Sheets of this shape make the 121 mm long stator of a two-phase stepper motor with 200 steps a turn, about 4.8 million sheets a year. Round the shaft axis turns a 48.8 mm rotor, also built of sheets, with 50 teeth and a 0.1 mm air gap; eight coils 45 degrees apart, each of 20 turns of 0.86 mm wire over 0.25 mm insulating film, are wound by a needle that works from the bore and needs a 2.6 mm opening. The outside must stay within an 86 mm square and let 10 mm screw heads pass at 34.8 mm from the axis both ways, M4 clamping screws run through at (38.5, -24.5) mm and each quarter turn, and heat leaves through the outer edge.

Millions of flat sheets call for a progressive die, and 0.5 mm M400-50A limits eddy currents. The disc that drops out of the 49 mm bore is large enough to become a rotor sheet, so the strip is used twice.

Each of eight poles has six teeth at the rotor's 7.2 degree pitch. Poles 45 degrees apart are 6.25 pitches apart, and that quarter pitch between neighbours produces the steps. The gaps between teeth narrow from 1.85 mm to 0.9 mm over 1.4 mm depth, so each tooth widens toward its root.

The poles are 10 mm wide and the yoke 8 mm at the flats. Between shoe and yoke lie 7 mm; less two films, that takes seven wires side by side, so 20 turns fit in three layers. Slot mouths are 2.6 mm for the needle.

Corners cut back to 29 mm with an R6 cove clear the screw heads. Eight half-sheared pegs, 2 mm wide, lock each sheet to the next. Four shallow notches mark the edge.

The part in build123d (millimetres):

```python
"""Stator lamination. The disc that drops out of its bore is a rotor sheet."""

from math import cos, radians, sin, tan
from build123d import *

FRAME = 86
STEP = 29  # from the middle to the corner recesses
LOBE_R = 4.5
COVE_R = 6
TIE_X, TIE_Y = FRAME / 2 - LOBE_R, STEP - LOBE_R  # a tie screw stands in the middle of a lobe
TIE_HOLE = 4.5
SHEET = 0.5
BORE = 49
POLES = 8
POLE_TEETH = 6
POLE_W = 10
SHOE_BACK = 28  # from the axis to the back of a pole shoe
YOKE = 35  # from the axis to the yoke
SLOT_MOUTH = 2.6  # passes the winding needle
SLOT_R = 1
TEETH = 50
TOOTH_PITCH = 360 / TEETH
GAP_W, GAP_FLOOR, GAP_DEPTH = 1.85, 0.9, 1.4  # between two teeth
LOCK_D, LOCK_H = 2, 0.25  # half-sheared interlock pegs
STATOR_LOCK_R = 37
SEAM_X, SEAM_R, SEAM_DEPTH = 17, 2, 0.15  # notches that run as fine lines along top and bottom
LINER_TIP = 9.8  # from the middle of a pole to the edge of its liner
HALF_SLOT = 180 / POLES
TIES = [(Rot(0, 0, 90 * k) * Pos(TIE_X, -TIE_Y)).position for k in range(4)]
SPARE_LOBES = [(Rot(0, 0, 90 * k) * Pos(TIE_X, TIE_Y)).position for k in range(4)]
ON_FLOOR = (Align.CENTER, Align.CENTER, Align.MIN)


def slope(angle):
    return tan(radians(angle))


def polar(r, angle):
    return r * cos(radians(angle)), r * sin(radians(angle))


def outline():
    """The sheet's outer edge: a square with its corners cut back in a step."""
    with BuildSketch(mode=Mode.PRIVATE) as sketch:
        Rectangle(FRAME, 2 * STEP)
        Rectangle(2 * STEP, FRAME)
        fillet([v for v in sketch.vertices() if max(abs(v.X), abs(v.Y)) < STEP + 1], COVE_R)
        fillet([v for v in sketch.vertices() if max(abs(v.X), abs(v.Y)) > FRAME / 2 - 0.1], LOBE_R)
    return sketch.sketch


def by_slot(x, y):
    """A point beside a pole, x along it and y across, as seen from the next slot when that lies on +x."""
    c, s = polar(1, HALF_SLOT)
    return x * c + y * s, y * c - x * s


def slot_wall(inset=0, tip=LINER_TIP):
    """Corners of a winding slot's wall, from one pole shoe round to the next; the slot lies on +x."""
    side, shoe, yoke = POLE_W / 2 + inset, SHOE_BACK + inset, YOKE - inset
    half = [by_slot(shoe, tip), by_slot(shoe, side), by_slot(yoke, side)]
    return [*half, (yoke / cos(radians(HALF_SLOT)), 0), *[(u, -v) for u, v in reversed(half)]]


def slot_corners():
    """A winding slot with its mouth, which opens into the bore."""
    tip = SHOE_BACK * slope(HALF_SLOT) - SLOT_MOUTH / 2 / cos(radians(HALF_SLOT))
    return [(BORE / 2 - 2, -SLOT_MOUTH / 2), *slot_wall(0, tip), (BORE / 2 - 2, SLOT_MOUTH / 2)]


def gap_corners(radius, way, past=GAP_DEPTH / 2):
    """The gap between two teeth on +x; way is +1 where it cuts outward from that radius, -1 inward. It runs past the teeth's tips."""
    mouth, floor = radius - way * past, radius + way * GAP_DEPTH
    wide = GAP_W + (GAP_W - GAP_FLOOR) * past / GAP_DEPTH
    return [(mouth, -way * wide / 2), (floor, -way * GAP_FLOOR / 2), (floor, way * GAP_FLOOR / 2), (mouth, way * wide / 2)]


STATOR_GAPS = [360 / POLES * pole + TOOTH_PITCH * (k - (POLE_TEETH - 2) / 2) for pole in range(POLES) for k in range(POLE_TEETH - 1)]
STATOR_LOCKS = [polar(STATOR_LOCK_R, 360 / POLES * k) for k in range(POLES)]
SEAMS = [(x * SEAM_X, y * (FRAME / 2 + SEAM_R - SEAM_DEPTH)) for x in (-1, 1) for y in (-1, 1)]


def stator_sketch():
    with BuildSketch(mode=Mode.PRIVATE) as slot:
        Polygon(*slot_corners(), align=None)
        fillet([v for v in slot.vertices() if abs(v.Y) > SLOT_MOUTH or v.X > YOKE], SLOT_R)
    with BuildSketch(mode=Mode.PRIVATE) as sheet:
        add(outline())
        Circle(BORE / 2, mode=Mode.SUBTRACT)
        with PolarLocations(0, POLES, HALF_SLOT):
            add(slot.sketch, mode=Mode.SUBTRACT)
        with Locations(*[Rot(0, 0, a) for a in STATOR_GAPS]):
            Polygon(*gap_corners(BORE / 2, 1), align=None, mode=Mode.SUBTRACT)
        with Locations(*TIES, *SPARE_LOBES):
            Circle(TIE_HOLE / 2, mode=Mode.SUBTRACT)
        with Locations(*SEAMS):
            Circle(SEAM_R, mode=Mode.SUBTRACT)
    return sheet.sketch


sketch = stator_sketch()
locks = STATOR_LOCKS
pierced = False

with BuildPart() as sheet:
    extrude(sketch, SHEET, dir=(0, 0, 1))
    with Locations(*locks):
        Cylinder(LOCK_D / 2, SHEET if pierced else LOCK_H, align=ON_FLOOR, mode=Mode.SUBTRACT)
        if not pierced:
            with Locations((0, 0, SHEET)):
                Cylinder(LOCK_D / 2, LOCK_H, align=ON_FLOOR)

result = sheet.part
```
